A motor stands on this plate, which closes a shallow tray at the end of a drone's arm. Datum: the motor's axis, with x pointing outward. The tray's rim ends at x = 26 and y = ±20 mm, and the arm's socket rises at x = −23.5. M2.5 screws hold the plate at (−19, ±16.3) and (18, ±16.3). Motors use M3 screws from below: a cross of 19 mm along x and 16 mm along y, four holes on a 25 mm circle, or a triangle with 27 mm sides. The shaft's end may stick out below, within 10 mm of diameter. Three leads with 3.5 mm bullet plugs go down on the socket's side of the motor. Thrust is 20 N upward. Carbon fibre can't be cut here. 12,000 a year.

One plate has to suit three motor patterns, so all of them are drilled at once. The 25 mm holes lie on the diagonals, where they miss the cross; the triangle points outward. Holes are 3.1 mm for M3.

It is routed from 1.6 mm phenolic laminate, which is light, insulates near the leads and carries 20 N between four close screws. The outline follows the tray's rim and stops 0.4 mm short of the socket.

An 11 mm opening clears the shaft's end. The leads go through a slot of 21 × 5.5 mm at x = −16.5: three lie side by side in its length, and a bullet plug passes its width. Between the slot and the nearest motor hole 2.7 mm of sheet remains. The corner holes are 2.7 mm for the M2.5 screws.

The model, in CadQuery:

```python
"""Motor plate."""

import math
import cadquery as cq

SHEET = 1.6
M25_CLEAR = 2.7
ROUTED_R = 1.2  # corners of the routed plates
MOUNT_NECK = -23.5
TRAY_EDGE = [(26, 6.5), (22.5, 17), (19.5, 20), (9, 20), (6.5, 17.7), (-10, 17.7), (-12, 20), (-20.5, 20), (-25.5, 11.5)]
CORNER_SCREWS = [(x, y) for x in (-19, 18) for y in (-16.3, 16.3)]
MOTOR_PLATE_NOTCH = [(MOUNT_NECK + 0.4, 15.5)]
MOTOR_HOLE, MOTOR_BORE, LEAD_SLOT_X, LEAD_SLOT = 3.1, 11, -16.5, (21, 5.5)
MOTOR_HOLES = [(19 / 2, (0, 180)), (16 / 2, (90, 270)), (25 / 2, (45, 135, 225, 315)), (27 / math.sqrt(3), (0, 120, 240))]


def halved(points):
    """A whole outline from the half that lies above the x axis."""
    return points + [(x, -y) for x, y in reversed(points) if y]


def polar(r, turn):
    return r * math.cos(math.radians(turn)), r * math.sin(math.radians(turn))


plate = (
    cq.Workplane("XY")
    .polyline(halved(TRAY_EDGE[:-1] + MOTOR_PLATE_NOTCH))
    .close()
    .extrude(SHEET)
    .edges("|Z")
    .fillet(ROUTED_R)
)
plate = (
    plate.faces(">Z")
    .workplane(origin=(0, 0, 0))
    .hole(MOTOR_BORE)
    .pushPoints([(LEAD_SLOT_X, 0)])
    .slot2D(*LEAD_SLOT, angle=90)
    .cutThruAll()
    .pushPoints([polar(r, turn) for r, turns in MOTOR_HOLES for turn in turns])
    .hole(MOTOR_HOLE)
    .pushPoints(CORNER_SCREWS)
    .hole(M25_CLEAR)
)

result = plate
```
